- Carries the toothed pulley that pulls a pipe crawler along its strap, and the worm wheel that drives it.
- Datum: the middle of the pulley's teeth. Distances run along the axis.
- Pulley: bore 12 mm, keyway 4 mm wide, from 22 mm on the near side to 15 mm on the far side.
- Two 6900 bearings (10 x 22 x 6 mm) lie from 23 to 29 mm on each side.
- On the far side follow a seal sleeve, bore 10 mm, from 29 to 40 mm, and the worm wheel, bore 10 mm with a 3 mm keyway, from 40 to 56 mm. Both must be held tight against the bearing. A wall stands at 60 mm.
- Loads: 4.6 N m peak, and 1,110 N of strap pull at the pulley.
- Grease inside, couplant outside.
- 20 a year.

The pulley's bore makes the thickest part 12 mm, and the strap's pull loads it most. Spread over 25 mm between bearings 52 mm apart, 1,110 N bends the middle with 555 x (26 - 6.25) = 11,000 N mm. In one direction of travel the worm adds to it: 4.6 N m at the wheel's pitch radius of 20 mm is 230 N, 26 mm beyond the far bearing's middle, which makes 6,000 N mm there and half of that at the middle of the pulley's teeth. On a full 12 mm section the sum of 14,000 N mm is 82 MPa, and on the 10 mm section at the far shoulder 7,300 N mm is 74 MPa, which leaves room for the keyway's loss in 303 stainless.

The shaft steps down to 10 mm at each bearing, and the shoulders locate the rings. Their chamfers are only 0.1 mm, which leaves a face 11.8 mm across. The rounded corner of a ring can reach 11.2 mm, and 0.4 mm chamfers like those at the shaft's ends would leave a face no wider than that. Only the two 6 mm journals have the press size. Beyond them the shaft is 9.96 mm, so the far bearing is pressed over no more than its own width, and sleeve and wheel slide on. The sleeve goes on with flange sealant, which closes its 0.04 mm of play to grease and couplant.

The shaft ends 0.3 mm inside the worm wheel's face. An M4 thread in that end takes a screw and washer, which clamp wheel, sleeve and bearing against the shoulder.

Both keyways, 2.5 and 1.8 mm deep, are milled in one set-up after turning.

The model, in FreeCAD:

```python
"""Drive shaft. Its end screw clamps the worm wheel and the seal's sleeve against the far bearing."""

import FreeCAD as App
import Part
from FreeCAD import Vector

INNER = 23
PULLEY_BORE = 12
KEY_B, KEY_L, KEY_SEAT = 4, 16, 2.5  # DIN 6885
B6900 = (10, 22, 6, 13.8)
WORM_WHEEL_W = 8
WORM_WHEEL_HUB = (18, 8)
WHEEL_KEY = (3, 12, 1.8)
WORM_Y = 52
PITCH = {2.5: 0.45, 3: 0.5, 4: 0.7, 5: 0.8, 6: 1, 10: 1.5}
LEAD_IN = 0.4
SHOULDER_EDGE = 0.1  # leaves a flat face beyond the rounded corner of a bearing's ring


def mid(span):
    return (span[0] + span[1]) / 2


def section(*corners):
    """Half the section of a round piece, through corners (radius, z)."""
    points = [Vector(r, 0, z) for r, z in corners]
    return Part.Face(Part.makePolygon(points + points[:1]))


def stepped(z, *steps, lead=LEAD_IN):
    """Half the section of a shaft from z through steps (diameter, z of its end), with a chamfer on every outer corner."""
    corners, radii = [(0, z)], [0] + [d / 2 for d, _ in steps] + [0]
    for (_, end), before, r, after in zip(steps, radii, radii[1:], radii[2:]):
        rise, fall = min(lead, r - before), min(lead, r - after)
        corners += [(r - rise, z), (r, z + rise)] if rise > 0 else [(r, z)]
        corners += [(r, end - fall), (r - fall, end)] if fall > 0 else [(r, end)]
        z = end
    return section(*dict.fromkeys((round(r, 4), round(z, 4)) for r, z in corners + [(0, z)]))


def revolved(face):
    return face.revolve(Vector(0, 0, 0), Vector(0, 0, 1), 360)


def drilled(shape, place, d, depth):
    return shape.cut(Part.makeCylinder(d / 2, depth, place - Vector(0, 0, depth)))


def tapped(shape, place, m, depth):
    """A blind thread, with three pitches of core hole under it."""
    pitch = PITCH[m]
    shape = drilled(shape, place, m - pitch, depth + 3 * pitch)
    return drilled(shape, place, m, depth)


def key_outline(x, width, length, z=0):
    r, h = width / 2, (length - width) / 2
    a, b = Vector(x, r, z - h), Vector(x, r, z + h)
    c, d = Vector(x, -r, z + h), Vector(x, -r, z - h)
    return Part.Face(Part.Wire([
        Part.LineSegment(a, b).toShape(),
        Part.Arc(b, Vector(x, 0, z + h + r), c).toShape(),
        Part.LineSegment(c, d).toShape(),
        Part.Arc(d, Vector(x, 0, z - h - r), a).toShape(),
    ]))


def pulley_shaft(end):
    """Only the two journals are k5, so that each bearing is pressed over no more than its own width."""
    journal = INNER + B6900[2]
    shaft = revolved(stepped(-journal, (B6900[0], journal), (B6900[0] - 0.04, end)))
    seat = revolved(stepped(0.05 - INNER, (PULLEY_BORE - 0.02, INNER - 0.05), lead=SHOULDER_EDGE))
    shaft = shaft.fuse(seat).removeSplitter()
    key = key_outline(PULLEY_BORE / 2 - KEY_SEAT, KEY_B, KEY_L)
    return shaft.cut(key.extrude(Vector(KEY_SEAT, 0, 0)))


WHEEL_Z = (WORM_Y - WORM_WHEEL_W / 2 - WORM_WHEEL_HUB[1], WORM_Y + WORM_WHEEL_W / 2)

(width, length, seat), end = WHEEL_KEY, WHEEL_Z[1] - 0.3
shaft = pulley_shaft(end)
key = key_outline(B6900[0] / 2 - seat, width, length, mid(WHEEL_Z))
shaft = shaft.cut(key.extrude(Vector(seat, 0, 0)))
shaft = tapped(shaft, Vector(0, 0, end), 4, 8)

result = shaft
Part.show(result)
```
